- One of three adjustable feet under a 0.4 kg tabletop instrument, turned by finger and thumb from above.
- It runs in a vertical M6 x 0.75 tapped hole, 6 mm long. The hole's upper face is flush with the arm round it and stands 21 mm above the table at mid setting.
- From there the arm must be able to rise 1 mm and sink 5 mm. The foot must not be wound down much further than that.
- The arm is 18 mm wide and ends 7 mm beyond the hole's centre.
- A plate's rim passes 10.5 mm from the screw's axis, 17.5 mm above the arm.
- Load: up to 10 N downwards. The setting must not creep.
- It stands on polished furniture, beside a compass, and is in full view.
- 3,600 a year.

The compass rules out steel, so this is free-cutting C360 brass, turned and threaded from bar, with the head fluted on the mill.

The stem is 22.5 mm long: 21 mm from table to arm, plus 1.5 mm of rise before the shoulder meets the arm and stops it. Upwards the thread simply runs on, which covers the 5 mm of sinking. At 0.75 mm pitch the thread locks itself under the weight. A relief 5 mm across and 1.2 mm wide lets the thread finish short of the shoulder.

A 9.5 mm neck, 3 mm high, forms that shoulder and lifts the head clear of the arm for the fingers. The head is 15 mm across, which leaves 3 mm to the plate's rim. Forty round-bottomed flutes give grip, and a 0.5 mm groove runs round the middle of the rim.

The tip is rounded at 2.5 mm down to a 1 mm flat, so no sharp edge touches the table.

The part in FreeCAD (millimetres):

```python
"""Levelling screw."""

import FreeCAD as App
import Part
from FreeCAD import Vector

FOOT_D = 6
FOOT_L = 22.5
FOOT_TIP_R = 2.5
NECK_D, NECK_H, HEAD_D, HEAD_H = 9.5, 3, 15, 3.5
RELIEF_D, RELIEF_W = 5, 1.2  # thread relief under the shoulder
FLUTES, FLUTE_D, FLUTE_R, GROOVE_W = 40, 1, 7.6, 0.5  # the coarse knurl is milled, so its roots are round

foot = Part.makeCylinder(FOOT_D / 2, FOOT_L - RELIEF_W)
tip_edges = [e for e in foot.Edges if e.CenterOfMass.z < 0.001]
foot = foot.makeFillet(FOOT_TIP_R, tip_edges)

relief = Part.makeCylinder(RELIEF_D / 2, RELIEF_W, Vector(0, 0, FOOT_L - RELIEF_W))
neck = Part.makeCylinder(NECK_D / 2, NECK_H, Vector(0, 0, FOOT_L))
head = Part.makeCylinder(HEAD_D / 2, HEAD_H, Vector(0, 0, FOOT_L + NECK_H))
screw = foot.multiFuse([relief, neck, head])

flute = Part.makeCylinder(FLUTE_D / 2, HEAD_H, Vector(FLUTE_R, 0, FOOT_L + NECK_H))
flutes = [
    flute.rotated(Vector(0, 0, 0), Vector(0, 0, 1), i * 360 / FLUTES)
    for i in range(FLUTES)
]

groove_base = Vector(0, 0, FOOT_L + NECK_H + HEAD_H / 2 - GROOVE_W / 2)
groove = Part.makeCylinder(HEAD_D / 2 + GROOVE_W, GROOVE_W, groove_base).cut(
    Part.makeCylinder(HEAD_D / 2 - GROOVE_W, GROOVE_W, groove_base)
)

result = screw.cut(flutes).cut(groove)
Part.show(result)
```
